The last piece of a robot arm: tools bolt to its face, and a small circuit board lives inside.

- Datum: tool face at z = 0, arm toward −z. The last joint's fixed face is at z = −49 and must not be touched.
- Tool side: ISO 9409-1-50-4-M6, dowel hole on +y.
- Joint side: the output is a 74 h7 spigot ending at z = −38, with twelve M3 radial threads at z = −43, from 15° in steps of 30°. Its 3 mm dowel stands 2.5 proud at radius 33.5, 180°.
- A rubber band 9 mm wide, made for an 83 mm seat, covers those screws.
- Board: 62 mm across, on three 8 mm standoffs with M3 studs 6 mm long, on a 50 mm circle at 30°, 150° and 270°.
- A panel socket with an M8 × 1 thread points sideways at 155°, z = −31.
- Load: 10 kg tool, 82 N m peak torque.
- Spatter and dust; 600 a year.

The standard fixes the face, so the work lies in fitting the board behind it. The part is turned from 6061, then drilled and milled.

Torque at the face asks 82 / 0.025 / 4 = 820 N of each M6 screw. Their threads are 12 mm deep and drilled to 14. A 16 mm floor therefore stays closed toward the board, with 2 mm under the full bore and 0.5 mm under the point of a 118° drill. The standoffs' threads enter the same floor from behind, 15° or more away from the M6 holes, with at least 2 mm between them.

The room behind is 64 mm across, 1 mm clear round the board. The body is 84 mm, which leaves a 10 mm wall for the M8 socket's thread and a small spot face.

At the open end a 74 H7 socket, 10 mm deep, takes the spigot. The band's 83 mm seat leaves 4.5 mm of wall for the countersunk M3 heads. A slot takes the dowel, which sets the angle. The end stops 1 mm short of the fixed face.

The model, in build123d:

```python
"""Tool flange."""

from build123d import *

FLANGE_REACH = 106  # from the wrist 2 axis to the tool face
FIT = 0.04  # play of pilots and bonded seats, taken off the shaft
LEAD = 0.5  # lead-in chamfer
PITCH = {2: 0.4, 2.5: 0.45, 3: 0.5, 4: 0.7, 5: 0.8, 6: 1, 8: 1.25, 10: 1.5, 12: 1.75, 20: 1.5}
CLEAR = {2: 2.4, 2.5: 2.9, 3: 3.4, 4: 4.5, 5: 5.5, 6: 6.6, 8: 9, 12: 13.5}
SUNK_HEAD = 2.24
ARM, WRIST = SIZES = 0, 1
BRANCH_AT = (77, 57)
GAP = 1  # between the two pieces of a seam
BAND_SEAT, BAND_WIDTH, BAND_AT = (120, 83), (12, 9), 1.4
SOCKET = (108, 74)
SOCKET_DEPTH = (13, 10)
SEAM_SCREW = (5, 3)
SEAM_SCREWS = (20, 12)
SEAM_SCREW_AT = (6.9, 6)
SEAM_SINK = 0.2
SEAM_PIN = (4, 3)
SEAM_PIN_AT = (49.5, 33.5)
SEAM_PIN_PROUD = (3.5, 2.5)
SEAM_SLOT = 3
POST = 3
POST_START = 30
POST_STUD = 6


def both(level):
    return tuple(level(j) for j in SIZES)


Z_SPIGOT = both(lambda j: -GAP - SOCKET_DEPTH[j])
TOOL_BODY, TOOL_NOSE, TOOL_NOSE_LENGTH = 84, 78, 20
TOOL_LENGTH = FLANGE_REACH - BRANCH_AT[WRIST] - GAP
ISO_CIRCLE, ISO_SCREW, ISO_SPIGOT, ISO_RECESS, ISO_DOWEL, ISO_DEPTH, ISO_THREAD = 50, 6, 63, 31.5, 6, 6, 12  # ISO 9409-1-50-4-M6
TOOL_FLOOR = 16
TOOL_ROOM = 64
TOOL_POST_CIRCLE = 50
TOOL_SOCKET_AT = 31
TOOL_SOCKET_TURN = 155
TOOL_SOCKET_THREAD = 8
TOOL_SOCKET_FACE = 41
DOWN = (Align.CENTER, Align.CENTER, Align.MAX)
CUT = Mode.SUBTRACT


def half_section(*corners):
    """The half section of a round piece through (diameter, z) corners; a third number chamfers that corner."""
    flat = [Vector(c[0] / 2, c[1]) for c in corners]
    points = []
    for k, corner in enumerate(corners):
        sides = (flat[k - 1], flat[(k + 1) % len(flat)]) if len(corner) > 2 else ()
        points += [flat[k] + (side - flat[k]).normalized() * corner[2] for side in sides] or [flat[k]]
    with BuildSketch(Plane.XZ) as section:
        Polygon(*[(p.X, p.Y) for p in points], align=None)
    return section.sketch


def annulus(outer, inner, z=0):
    with BuildSketch(Plane.XY.offset(z)) as ring:
        Circle(outer / 2)
        Circle(inner / 2, mode=CUT)
    return ring.sketch


def circle_of(count, diameter, z, start=0, down=False):
    """Places round a bolt circle, looking up or down."""
    return [Rot(0, 0, start + k * 360 / count) * Pos(diameter / 2, 0, z) * Rot(180 * down, 0, 0) for k in range(count)]


def seam_places(j, diameter):
    """Places of a seam's radial screws, looking outward."""
    return [Rot(0, 0, (k + 0.5) * 360 / SEAM_SCREWS[j]) * Pos(diameter / 2, 0, -SEAM_SCREW_AT[j]) * Rot(0, 90, 0) for k in range(SEAM_SCREWS[j])]


def seam_heads(j, crook=False):
    """Places of the countersunk heads, just under the band's seat; crook leaves out the first and the last, and isn't used here."""
    places = seam_places(j, BAND_SEAT[j] - 2 * SEAM_SINK)
    return places[1:-1] if crook else places


def seam_slot(j):
    with BuildSketch(Plane.XY.offset(Z_SPIGOT[j])) as slot:
        with Locations((SEAM_SLOT / 2 - 0.5 - SEAM_PIN_AT[j], 0)):
            SlotCenterToCenter(SEAM_SLOT, SEAM_PIN[j] + FIT)
    return slot.sketch


def drilled(thread, depth):
    """How deep the tap drill goes under a blind thread."""
    return depth + 2 * PITCH[thread]


def tapped(thread, depth):
    """Blind tapped holes at the current places."""
    Cylinder(thread / 2, depth, align=DOWN, mode=CUT)
    Cylinder((thread - PITCH[thread]) / 2, drilled(thread, depth), align=DOWN, mode=CUT)


def socket_cuts(j, mouth, crook=False):
    """The socket half of a seam: bore with lead-in, slot for the dowel, band seat and countersunk radial holes."""
    revolve(mouth * half_section((0, 0), (SOCKET[j] + 2 * (LEAD + GAP), 0), (SOCKET[j], -GAP - LEAD), (SOCKET[j], Z_SPIGOT[j]), (0, Z_SPIGOT[j])),
            Axis.Z.located(mouth), mode=CUT)
    extrude(mouth * seam_slot(j), -SEAM_PIN_PROUD[j] - 0.5, mode=CUT)
    extrude(mouth * annulus(BAND_SEAT[j] + 20, BAND_SEAT[j]), -BAND_AT - BAND_WIDTH[j], mode=CUT)
    with Locations(*[mouth * place for place in seam_heads(j, crook)]):
        CounterSinkHole(CLEAR[SEAM_SCREW[j]] / 2, SUNK_HEAD * SEAM_SCREW[j] / 2, (BAND_SEAT[j] - SOCKET[j]) / 2 + 1, 90)


def tool_mouth():
    return Plane((0, 0, -TOOL_LENGTH - GAP), (1, 0, 0), (0, 0, -1)).location


def tool_socket_place():
    return Rot(0, 0, TOOL_SOCKET_TURN) * Pos(TOOL_SOCKET_FACE, 0, -TOOL_SOCKET_AT) * Rot(0, 90, 0)


def tool_posts(z):
    return circle_of(3, TOOL_POST_CIRCLE, z, POST_START, down=True)


step, nose = -ISO_DEPTH - 0.5, -TOOL_NOSE_LENGTH
with BuildPart() as flange:
    revolve(half_section((0, -ISO_DEPTH), (ISO_RECESS, -ISO_DEPTH), (ISO_RECESS, 0, LEAD), (ISO_SPIGOT - FIT, 0, LEAD), (ISO_SPIGOT - FIT, step), (TOOL_NOSE, step, 2),
                         (TOOL_NOSE, nose), (TOOL_BODY, nose, 1.5), (TOOL_BODY, -TOOL_LENGTH), (TOOL_ROOM, -TOOL_LENGTH), (TOOL_ROOM, -TOOL_FLOOR), (0, -TOOL_FLOOR)))
    extrude(annulus(TOOL_BODY, TOOL_NOSE - 2, nose), 2, mode=CUT)  # seam round the nose
    socket_cuts(WRIST, tool_mouth())
    with Locations(*circle_of(4, ISO_CIRCLE, 0, 45)):
        tapped(ISO_SCREW, ISO_THREAD)
    with Locations((0, ISO_CIRCLE / 2, 0)):
        Cylinder(ISO_DOWEL / 2, ISO_DEPTH, align=DOWN, mode=CUT)
    with Locations(*tool_posts(-TOOL_FLOOR)):
        tapped(POST, POST_STUD + 1)
    with Locations(tool_socket_place()):
        CounterBoreHole(TOOL_SOCKET_THREAD / 2, 6, 0.001, TOOL_SOCKET_FACE - TOOL_ROOM / 2 + 1)

result = flange.part
```
